This shaft turns a small gear drive's rotation into 30 mm of travel, moving a bronze Tr12 × 3 nut, 20 mm long, with 800 N both ways. From the drive's mounting face, forward: the lip of a 12 × 20 × 4 mm shaft seal runs on the shaft at 5.5 to 9.5 mm, a 12 × 28 × 8 mm ball bearing at 11.5 to 19.5 mm takes all the thrust, the nut works between 23 and 73 mm, and the bore ahead of it, 12.5 mm wide, ends at 76 mm when the nut is fully back. Backward: a 12.2 mm flameproof bush, which the shaft must not touch, from 5.5 mm in front to 20 mm behind the face; then a 10 × 26 × 8 mm bearing from 20.5 mm, and a 10 mm bore gear with a 3 × 3 × 14 mm key from 29 to 46 mm. The front end sees damp; 300 yearly.

Each neighbour asks for its own diameter, so the screw is one stepped shaft, 120 mm long, turned from 304 because its front end gets damp. Bronze on stainless steel runs well with grease.

The thread ends at 74 mm, 2 mm short of the closed bore. At its other end it runs out on a 45° cone into an 8.2 mm relief, so no thin edge is left. That relief is the thinnest place: 800 N gives 15 MPa there. The torque that drives the nut, about 1 N m at a friction of 0.15, adds 10 MPa of shear; together they count as 23 MPa, against a yield of about 200 MPa. With the nut fully back, about 12 mm of its thread is still engaged.

A 16 mm collar bears on the thrust bearing when the nut is pushed forward. A circlip in a 9 mm groove behind the bearing holds the screw when the nut is pulled back.

The journal in the bush is 11.95 mm, 0.125 mm clear a side as the bush is bored and about 0.11 mm once it is pressed into its cover. The shaft seal runs on the same journal, which is therefore finished to Ra 0.2 to 0.8 µm, with no spiral tool marks. Behind it come a 10.01 mm bearing seat and a 9.98 mm gear seat with its keyseat.

The part in CadQuery (millimetres):

```python
"""Lead screw.

z = 0 is the drive's mounting face and z runs backward, into the drive, so places in front of the face are negative.
BRACKET_Z, ROD_Z, NUT_Z and LEAD_END count forward from a point 123 mm behind that face.
"""

from math import radians, tan
import cadquery as cq

BEARING_BORE = 12
GEAR_BEARING_BORE = 10
GEAR_BEARING_W = 8
SCREW_BEARING_W = 8
SHIM_T = 0.5
SPUR_Z = 29
SPUR_L = 17
SPUR_BORE = 10
SPUR_KEY = (3, 14)
SPUR_KEYSEAT = 1.8
PILOT_L = 10
BRACKET_Z = 123
ROD_Z = 179
LEAD_D, LEAD_PITCH, LEAD_END, LEAD_COLLAR_D, LEAD_COLLAR_T = 12, 3, 197, 16, 2  # Tr12 x 3
LEAD_ROOT_D = 8.5
LEAD_GAP = 1
LEAD_FLANK = 15
NUT_FLANGE_T = 3
NUT_Z = ROD_Z - NUT_FLANGE_T
SPACER_T = 1.5
CIRCLIP_GROOVE_D = 9
CIRCLIP_T = 1.1


def half_section(outline):
    return cq.Workplane("XZ").polyline([(d / 2, z) for d, z in outline]).close()


def groove(root_d, outer_d, z, width):
    return half_section([(root_d, z), (outer_d, z), (outer_d, z + width), (root_d, z + width)])


def keyseat(key, shaft_d, depth, z):
    """The floor of a key's seat on the +x side of a shaft."""
    floor = cq.Plane(origin=(shaft_d / 2 - depth, 0, z), xDir=(0, 0, 1), normal=(1, 0, 0))
    return cq.Workplane(floor).slot2D(key[1], key[0])


JOURNAL_D, SPUR_SEAT_D, BEARING_SEAT_D, GEAR_BEARING_SEAT_D = BEARING_BORE - 0.05, SPUR_BORE - 0.02, BEARING_BORE + 0.01, GEAR_BEARING_BORE + 0.01
GEAR_BEARING_Z = SPUR_Z - SHIM_T - GEAR_BEARING_W  # its outer ring floats, and a shim keeps the gear off it
SHAFT_END = [(JOURNAL_D, GEAR_BEARING_Z - 0.6), (JOURNAL_D - 0.5, GEAR_BEARING_Z), (GEAR_BEARING_SEAT_D, GEAR_BEARING_Z), (GEAR_BEARING_SEAT_D, SPUR_Z - 2 * SHIM_T),
             (SPUR_SEAT_D, SPUR_Z - SHIM_T), (SPUR_SEAT_D, SPUR_Z + SPUR_L - 0.5), (SPUR_SEAT_D - 1, SPUR_Z + SPUR_L)]
SPUR_KEY_Z = SPUR_Z + SPUR_L / 2


def helical_groove(root_d, mouth_d, gap, lead, flank, turns):
    """Right-handed turns of a groove that is `gap` wide at its root and starts on +y at z = 0."""
    root, mouth = root_d / 2, mouth_d / 2
    half = gap / 2 + abs(mouth - root) * tan(radians(flank))
    helix = cq.Workplane(obj=cq.Wire.makeHelix(lead, turns * lead, root))
    return (
        cq.Workplane("XZ")
        .polyline([(root, -gap / 2), (mouth, -half), (mouth, half), (root, gap / 2)])
        .close()
        .sweep(helix, isFrenet=True)
        .rotate((0, 0, 0), (0, 0, 1), 90)
    )


LEAD_GROOVE_Z = BRACKET_Z - NUT_Z  # the screw's groove starts a turn at the nut's foot, and the nut's lies half a pitch on
SCREW_BEARING_Z = -PILOT_L - SPACER_T - SCREW_BEARING_W
LEAD_COLLAR_Z = SCREW_BEARING_Z - LEAD_COLLAR_T
LEAD_TIP, LEAD_RELIEF = BRACKET_Z - LEAD_END, (8.2, -27, 5)  # relief: diameter, place, width
LEAD_RUN_OUT = [(LEAD_D, LEAD_RELIEF[1] - (LEAD_D - LEAD_RELIEF[0]) / 2), LEAD_RELIEF[:2]]  # a 45 degree cone into the relief, so the thread ends blunt
CIRCLIP_GROOVE = (CIRCLIP_GROOVE_D, SCREW_BEARING_Z + SCREW_BEARING_W, CIRCLIP_T + 0.05)
LEAD_FRONT = [(LEAD_D - 4, LEAD_TIP), (LEAD_D, LEAD_TIP + 2), (LEAD_D, LEAD_COLLAR_Z), (LEAD_COLLAR_D, LEAD_COLLAR_Z)]
LEAD_REAR = [(LEAD_COLLAR_D, SCREW_BEARING_Z), (BEARING_SEAT_D, SCREW_BEARING_Z), (BEARING_SEAT_D, CIRCLIP_GROOVE[1]), (JOURNAL_D, CIRCLIP_GROOVE[1] + 1), *SHAFT_END]

first = (LEAD_TIP - LEAD_GROOVE_Z) // LEAD_PITCH - 1
last = (LEAD_RELIEF[1] - LEAD_GROOVE_Z) // LEAD_PITCH + 1
thread = helical_groove(LEAD_ROOT_D, LEAD_D + 0.6, LEAD_GAP, LEAD_PITCH, LEAD_FLANK, last - first)
screw = half_section([(0, LEAD_TIP), *LEAD_FRONT, *LEAD_REAR, (0, SPUR_Z + SPUR_L)]).revolve()
for root_d, z, width in (LEAD_RELIEF, CIRCLIP_GROOVE):
    screw = screw.cut(groove(root_d, LEAD_COLLAR_D, z, width).revolve())
screw = screw.cut(half_section([*LEAD_RUN_OUT, (LEAD_D, LEAD_RELIEF[1])]).revolve())
screw = screw.cut(thread.translate((0, 0, LEAD_GROOVE_Z + first * LEAD_PITCH)))
screw = screw.cut(keyseat(SPUR_KEY, SPUR_BORE, SPUR_KEYSEAT, SPUR_KEY_Z).extrude(3))

result = screw
```
